A 1791 mm rack power strip hangs by its back, which also encloses the wiring. Design that back. Datum: foot, centre line, rear face; y up, z forward, mm.
- The front cover's sides are 54 apart inside and reach back to z 25.5. M3 side screws enter at z 35, y 15, 307.1, 487.5, 630, 875, 1160.1, 1340.5 and 1610.
- Outlet housings, 50.8 wide but less than 42 at the side screws, stand inside; their 53 wide skirts end at z 42.2.
- Plates 53.6 wide reach back to z 29 and need a seat there: 104 long at y 551 and 1404, 207 long at 762. The top cap's wings do the same over the top 20.
- Flush M3 cap screws through the rear at x ±18, y 17 and 1777.
- M4 clinch nuts for the mounts at (0, 153) and (0, 1709), hole 5.4; standoffs (±14.5, 668 and 840), hole 4.2; M4 stud (0, 857).
- Hanging load 270 N.
- Yearly need: 20,000.

Width is settled from both sides: 54 mm between the cover's sides and 50.8 mm of outlet housing within. A U of 1.2 mm galvanised steel, 53.6 mm outside and 51.2 mm inside, leaves 0.2 mm a side at each, enough for the powder coat. It is punched flat, then folded.

The legs end at z 42, just behind the outlet skirts. Where a plate or the cap's wings come down, the legs are notched to z 28.8. The notch edges seat the display plate while its screws are out, and the plate flanges lie in line with the legs, so one cover width fits both.

The side screws need thread that 1.2 mm sheet does not offer. Extruded collars add 1.1 mm inward, giving 2.3 mm, or more than four turns of M3. The cap screws sit in countersinks, so the rear stays flat against the rack. The mounts' holes take clinch nuts, which spread the hanging load into the sheet.

The model, in FreeCAD:

```python
"""Rear channel. z = 0 is the front cover's face, 44 in front of the rear face; y = 0 is the foot."""

import math

import FreeCAD as App
import Part
from FreeCAD import Vector

LENGTH = 1791
WIDTH = 56
DEPTH = 44
T = 1  # galvanised sheet
CHANNEL_T, CHANNEL_R, CHANNEL_EDGE = 1.2, 2, 2
PLAY = 0.2  # between nested sheets, for the powder coat
CHANNEL_W = WIDTH - 2 * (T + PLAY)
END_PLAY = 0.4
SCREW, CLEAR, COLLAR = 3, 3.25, 1.1  # M3, its clearance hole, its extruded collar
SINK_D, SINK_ANGLE, SIDE_SCREW_DEPTH = 4.6, 90, 9
SIDES = (-1, 1)
CAP_FLANGE_L = 20
CAP_SCREW_X, CAP_SCREW_IN = 18, 14
FOOT = 3
BANKS = (1312.5, 459.5)
GROUP_PITCH = 152.4
GROUPS = [bank - i * GROUP_PITCH for bank in BANKS for i in range(3)]
HOODS = [bank + 91.5 for bank in BANKS]
HOOD_L = 104
PLATE_SIDE = 15
DISPLAY_Y = 762
DISPLAY_L = 207
METER_Y = 754
METER_HOLES = [(s * 14.5, y) for s in SIDES for y in (-86, 86)]
STANDOFFS = [(x, METER_Y + y) for x, y in METER_HOLES]
STANDOFF_D, CLINCH_D, STUD_D = 4.2, 5.4, 4
CHANNEL_STUD = (0, 857)
PEGS = (153, 153 + 1556)  # on the back, for the keyholes of a cabinet's accessory channel


def trough(width, bottom, r):
    """A full-length block from this height up to the channel's edges, its lower corners rounded."""
    block = Part.makeBox(width, LENGTH, -CHANNEL_EDGE - bottom, Vector(-width / 2, 0, bottom))
    corners = [
        e for e in block.Edges
        if e.Length > width and all(abs(v.Z - bottom) < 0.001 for v in e.Vertexes)
    ]
    return block.makeFillet(r, corners)


SEAM_SCREW_YS = [15, GROUPS[4], BANKS[1] + 28, 630, 875, GROUPS[1], BANKS[0] + 28, 1610]
CAP_SCREWS = [(s * CAP_SCREW_X, y) for y in (FOOT + CAP_SCREW_IN, LENGTH - CAP_SCREW_IN) for s in SIDES]
BAYS = [(y - size / 2 - END_PLAY, y + size / 2 + END_PLAY) for y, size in [(DISPLAY_Y, DISPLAY_L)] + [(y, HOOD_L) for y in HOODS]]
NOTCHES, NOTCH_DEEP = BAYS + [(LENGTH - CAP_FLANGE_L - 2, LENGTH)], PLATE_SIDE + PLAY  # their edges seat the plates
CHANNEL_HOLES = {STANDOFF_D: STANDOFFS, CLINCH_D: [(0, y) for y in PEGS], STUD_D: [CHANNEL_STUD]}

rear = trough(CHANNEL_W, -DEPTH, CHANNEL_R + CHANNEL_T).cut(
    trough(CHANNEL_W - 2 * CHANNEL_T, -DEPTH + CHANNEL_T, CHANNEL_R)
)

for start, end in NOTCHES:
    rear = rear.cut(
        Part.makeBox(WIDTH, end - start, NOTCH_DEEP, Vector(-WIDTH / 2, start, -NOTCH_DEEP))
    )

# tapped collars, inward from both side walls
for s in SIDES:
    inward = Vector(-s, 0, 0)
    for y in SEAM_SCREW_YS:
        seam = Vector(s * CHANNEL_W / 2, y, -SIDE_SCREW_DEPTH)
        rear = rear.fuse(Part.makeCylinder((SCREW + CHANNEL_T) / 2, CHANNEL_T + COLLAR, seam, inward))
        rear = rear.cut(Part.makeCylinder(SCREW / 2, CHANNEL_T + COLLAR, seam, inward))

# countersinks for the caps, from the back
sink_depth = SINK_D / 2 / math.tan(math.radians(SINK_ANGLE / 2))
for x, y in CAP_SCREWS:
    back = Vector(x, y, -DEPTH)
    rear = rear.cut(Part.makeCylinder(CLEAR / 2, CHANNEL_T, back))
    rear = rear.cut(Part.makeCone(SINK_D / 2, 0, sink_depth, back))

for d, places in CHANNEL_HOLES.items():
    for x, y in places:
        rear = rear.cut(Part.makeCylinder(d / 2, CHANNEL_T, Vector(x, y, -DEPTH)))

result = rear.removeSplitter()
Part.show(result)
```
